A syringe piston needs a soft seal that holds pressure on one side and can be renewed by its owner; two are used in each, back to back, so 2,400 a year. The datum is the flat base. The seal runs in a drawn brass bore of 32 mm, is clamped between 28 mm plates with 1.5 mm edge radii, and must also seal on a plain 5 mm shank. With the piston home, the barrel's front wall is 8 mm from the datum. Pressure reaches 0.124 MPa, in water at up to 40 °C. It is oiled by hand and should slide with only a few newtons, yet hold a 1 N plunger where it is left.

Oiled leather suits a bore left as drawn: a flared lip follows it, and pressure inside the cup spreads the lip harder against the wall.

The cup is 7 mm deep, which leaves 1 mm to the front wall. The walls flare at 10 degrees to 32.7 mm at the lip, 0.7 mm over the bore. Just above the rounded heel the outside is only about 31.1 mm, so the lip alone presses and friction stays low. I estimate 2 to 9 N for the pair, still to be tested.

Leather of 1.5 mm fits the 2 mm between plate and bore, with room to swell. The heel is rounded 1.5 mm inside and 3 mm outside, which keeps the wall even. A 4.8 mm hole grips the 5 mm shank. The leather is soaked, drawn over a flared former, dried, trimmed, pierced and oiled.

The model, in CadQuery:

```python
"""Cup."""

from math import cos, radians, sin, tan
import cadquery as cq

bore = 32  # as drawn over the mandrel
leather, cup_h, cup_heel, cup_flare = 1.5, 7, 1.5, 10
cup_d = bore + 0.7  # over the lip, as formed; the heel clears the bore, so only the lip presses
cup_hole = 4.8  # tight on the rod's plain shank


def cup_wall(d, z):
    """Radius at height z of a flared wall that measures d at the lip."""
    return d / 2 - (cup_h - z) * tan(radians(cup_flare))


def heel_ends(corner, radius):
    """Where a heel of this radius meets the floor and the wall (r, z)."""
    r, z = corner
    t = radius * tan(radians(45 - cup_flare / 2))
    return (r - t, z), (r + t * sin(radians(cup_flare)), z + t * cos(radians(cup_flare)))


inside = cup_d - 2 * leather
outer_heel, inner_heel = (cup_wall(cup_d, 0), 0), (cup_wall(inside, leather), leather)
outer_floor, outer_wall = heel_ends(outer_heel, cup_heel + leather)
inner_floor, inner_wall = heel_ends(inner_heel, cup_heel)

cup = (
    cq.Workplane("XZ")
    .moveTo(cup_hole / 2, 0)
    .lineTo(*outer_floor)
    .tangentArcPoint(outer_wall, relative=False)
    .lineTo(cup_d / 2, cup_h)
    .lineTo(inside / 2, cup_h)
    .lineTo(*inner_wall)
    .tangentArcPoint(inner_floor, relative=False)
    .lineTo(cup_hole / 2, leather)
    .close()
    .revolve(360, (0, 0), (0, 1))
)

result = cup
```
